This body houses the piston of a small sprue gripper and carries its jaw plates.

Datum: the piston's axis at the top face. Heights go down.

- A flange closes the top: four M4 screws at ±15, ±9 mm, two M3 at ±16, 0, and an O-ring 21 × 1.5.
- Piston: 20 mm head, 13 mm long, on a 14 mm stem; travel 16.4 mm. A 19 mm spring under the head rests 49 mm down. Its room must breathe.
- Two plates lie on faces 18 mm apart, each with M3 screws at ±12.5 mm, 62 and 100 mm down. Jaw tails move from 134 mm down.
- A magnetic switch sits on the left face, 21 mm out, with an M3 screw 24 mm down. A cover on the front, 15 mm out, has M3 screws 14 mm right, 24 and 38 mm down; it spans the middle of that face and reaches 46 mm down.
- Loads: 0.64 MPa; 201 N front to back, 201 mm down.
- 300 a year.

The switch must read a magnet through the wall, so the body cannot be magnetic steel. I mill it from 6061-T6 and anodise it, because piston and stem slide directly in it.

The head is 42 × 30 × 52 mm, which puts the switch and cover faces where they belong. The 20 mm bore is 49 mm deep and its floor carries the spring. A 14 mm reamed bore goes on through the tail and guides the stem over 60 mm. A 2.5 mm hole, 46 mm down, vents the spring's room. The cover's edge hides its upper half, but 2.5 mm² stay open: even in 0.1 s the 2.6 cm³ of air that the stroke drives out from round the stem leave at only 11 m/s.

The top has a recess 24.2 mm wide and 1.15 mm deep for the O-ring. It stays 2.4 mm clear of the M3 threads.

The tail is 36 × 18 mm and ends 109 mm down, 25 mm above the jaw tails. Beside the stem its wall is only 2 mm, but the full width carries the bending: 28 N m at the upper plate screws gives about 20 MPa.

The part in build123d (millimetres):

```python
"""Gripper body."""

import functools
import itertools
import math
from typing import NamedTuple
from build123d import *

DOWN = (0, 0, -1)
RIGHT = (1, 0, 0)
BACK = (0, 1, 0)
SIDES = (-1, 1)
G18 = 9.73  # pipe thread G1/8, ISO 228
PG7 = 12.5  # gland thread Pg 7, DIN 40430
COARSE = {3: 0.5, 4: 0.7, 5: 0.8, 6: 1, 8: 1.25, 10: 1.5, 16: 2, G18: 0.907, PG7: 1.27}
DRILL_POINT = 140
LEAD_IN = 0.5  # at the mouth of each fit
TAP_RUN = 3  # pitches of plain hole under a blind thread


class Bore(NamedTuple):
    """A hole that starts at a point and runs the given way: drilled, tapped, reamed, sunk, flat (a counterbore) or seat (a fit)."""

    kind: str
    at: tuple
    way: tuple
    d: float
    depth: float
    blind: bool = False
    fine: float = 0

    @property
    def pitch(self):
        return self.fine or COARSE[self.d]

    @property
    def core(self):
        return round(self.d - self.pitch, 1)

    def point(self, depth):
        return tuple(a + w * depth for a, w in zip(self.at, self.way))


def bores(kind, spots, way, d, depth=0, blind=False, fine=0):
    return [Bore(kind, spot, way, d, depth, blind, fine) for spot in spots]


@functools.cache
def hole_shape(hole):
    """What a hole takes away, from z = 0 upward."""
    rows = [(hole.d, 0), (0, hole.d / 2)] if hole.kind == "sunk" else [(hole.d, 0), (hole.d, hole.depth)]
    if hole.kind in ("seat", "reamed"):
        rows[:1] = [(hole.d + 2 * LEAD_IN, 0), (hole.d, LEAD_IN)]
    if hole.blind and hole.kind == "tapped":
        rows += [(hole.core, hole.depth), (hole.core, hole.depth + TAP_RUN * hole.pitch)]
    if hole.kind != "sunk":
        rows += [(0, rows[-1][1] + hole.blind * rows[-1][0] / 2 / math.tan(math.radians(DRILL_POINT / 2)))]
    with BuildPart() as shape:
        revolve(half_section(rows, [(0, 0)]), Axis.Z)
    return shape.part


def cut_holes(holes):
    """Cuts a table of holes into the piece that is being built, each pattern of like holes at once."""
    for like, pattern in itertools.groupby(holes, lambda hole: hole._replace(at=None, way=None)):
        with Locations(*[Plane(hole.at, z_dir=hole.way) for hole in pattern]):
            add(hole_shape(like), mode=Mode.SUBTRACT)


def half_section(outside, inside=None):
    """The half section of a turned piece, from (diameter, z) points that rise in z."""
    inside = inside or [(0, outside[0][1]), (0, outside[-1][1])]
    with BuildSketch(Plane.XZ) as half:
        Polygon(*[(d / 2, z) for d, z in outside + inside[::-1]], align=None)
    return half.sketch


def span(x, y, z, mode=Mode.ADD):
    """A block between the given limits."""
    with Locations((x[0], y[0], z[0])):
        Box(x[1] - x[0], y[1] - y[0], z[1] - z[0], align=Align.MIN, mode=mode)


def about(size, middle=0):
    return (middle - size / 2, middle + size / 2)


END_D = 30
GRIPPER_SCREWS = [(sx * 15, sy * 9) for sx in SIDES for sy in SIDES]
FLANGE_SCREWS = [(s * 16, 0) for s in SIDES]  # they keep the cylinder shut while the gripper is off the arm
GRIP_HEAD_W, GRIP_HEAD_H, GRIP_W, GRIP_T, GRIP_L = 42, 52, 36, 18, 109
GRIP_BORE, GRIP_BORE_DEPTH, WEDGE_D = 20, 49, 14
GRIP_RECESS = (24.2, 1.15)  # for an O-ring 21 x 1.5
CHEEK_SCREWS = [(s * 12.5, z) for s in SIDES for z in (-62, -100)]
COVER_SCREWS = [(14, -24), (14, -38)]
SPRUE_SENSOR_Z = -24
GRIP_HOLES = [
    Bore("seat", (0, 0, -GRIP_RECESS[1]), DOWN, GRIP_BORE, GRIP_BORE_DEPTH - GRIP_RECESS[1]),
    Bore("flat", (0, 0, 0), DOWN, *GRIP_RECESS),
    Bore("reamed", (0, 0, -GRIP_BORE_DEPTH), DOWN, WEDGE_D, GRIP_L - GRIP_BORE_DEPTH),
    *bores("tapped", [(x, y, 0) for x, y in GRIPPER_SCREWS], DOWN, 4, 12.5, blind=True),
    *bores("tapped", [(x, y, 0) for x, y in FLANGE_SCREWS], DOWN, 3, 8, blind=True),
    *bores("drilled", [(x, -GRIP_T / 2, z) for x, z in CHEEK_SCREWS], BACK, 2.5, GRIP_T),
    *[Bore("tapped", (x, s * GRIP_T / 2, z), (0, -s, 0), 3, 8) for s in SIDES for x, z in CHEEK_SCREWS],
    *bores("tapped", [(x, -END_D / 2, z) for x, z in COVER_SCREWS], BACK, 3, 6, blind=True),
    Bore("drilled", (0, -END_D / 2, 3 - GRIP_BORE_DEPTH), BACK, 2.5, END_D / 2),  # vent of the spring's room
    Bore("tapped", (-GRIP_HEAD_W / 2, 0, SPRUE_SENSOR_Z), RIGHT, 3, 6, True),
]

with BuildPart() as body:
    span(about(GRIP_HEAD_W), about(END_D), (-GRIP_HEAD_H, 0))
    span(about(GRIP_W), about(GRIP_T), (-GRIP_L, -GRIP_HEAD_H))
    cut_holes(GRIP_HOLES)

result = body.part
```
